A soft polyurethane bumper is held to a metal face by an M3 cap screw with a 5.5 mm head. The face is 6061-T6 aluminium, and its tapped hole is countersunk to 3.8 mm. Under the head the bumper's floor is 3 mm thick, with a hole that widens from 4.4 mm at the metal face to 4.5 mm. The screw must tighten fully, as if on metal, yet the floor has to stay gripped for years while the bumper takes repeated knocks; the knocks themselves don't reach the screw's head. Each stage has four such places, so 6,000 a year.

Tightened on polyurethane alone, the screw would lose its pull as the floor creeps. A metal sleeve in the floor's hole gives the head a firm stop instead.

Its length does the work: under its flange it is 2.7 mm long, 0.3 mm shorter than the floor, so the head squeezes the floor by a tenth before the sleeve lands on the metal. The bore is 3.2 mm, for a free M3 screw.

The outside is 5 mm, to take the full tightening that is asked for. A 4.4 mm sleeve would fill the floor's present hole, but round the 3.8 mm countersink it would stand on only 3.9 mm² of aluminium, and the full pull of a class 8.8 M3 screw, about 2.2 kN, would press there with 570 MPa, twice the 275 MPa at which the aluminium yields. At 5 mm, and with a countersink of 3.2 mm, the sleeve stands on 11.6 mm², and the full pull presses there with 190 MPa. So the bumper's designer is asked to widen the floor's hole to 5 mm at the metal face and 5.1 mm under the head, and the designers of the metal parts are asked to shrink the countersink to 3.2 mm. Round a 3.8 mm countersink even this sleeve would press with 265 MPa, which leaves almost nothing to spare. Until the countersink is shrunk, the assembly drawing must therefore limit the screw to 0.9 N m, which gives about 1.5 kN and 180 MPa: less than the full tightening asked for.

The 5.5 mm head would overhang a 5 mm sleeve by only 0.25 mm, too little to grip the bumper. The sleeve therefore has a 6 mm flange under the head, as wide as the floor of the bumper's well, and its rim holds the bumper over a width of 0.45 mm all round. The flange is 0.5 mm thick and lifts the head by as much, but an M3 x 8 screw still reaches 4.8 mm into the metal.

It is turned to 5 mm from 6 mm brass rod, which keeps its own diameter at the flange, and drilled and parted off in the same clamping. Brass cuts cleanly at this size and doesn't rust.

CAD program (OpenSCAD, mm):

```openscad
// Bumper sleeve.

$fn = 96;

sleeve_d = 5;
sleeve_bore = 3.2;
sleeve_l = 2.7;  // the screw tightens on the sleeve, and squeezes the bumper's floor by a tenth
sleeve_flange_d = 6;
sleeve_flange_t = 0.5;  // on top of sleeve_l, under the screw's head: its rim grips the floor
eps = 0.01;

module sleeve() {
    difference() {
        union() {
            cylinder(d = sleeve_d, h = sleeve_l + eps);
            translate([0, 0, sleeve_l])
                cylinder(d = sleeve_flange_d, h = sleeve_flange_t);
        }
        translate([0, 0, -eps])
            cylinder(d = sleeve_bore, h = sleeve_l + sleeve_flange_t + 2 * eps);
    }
}

sleeve();
```
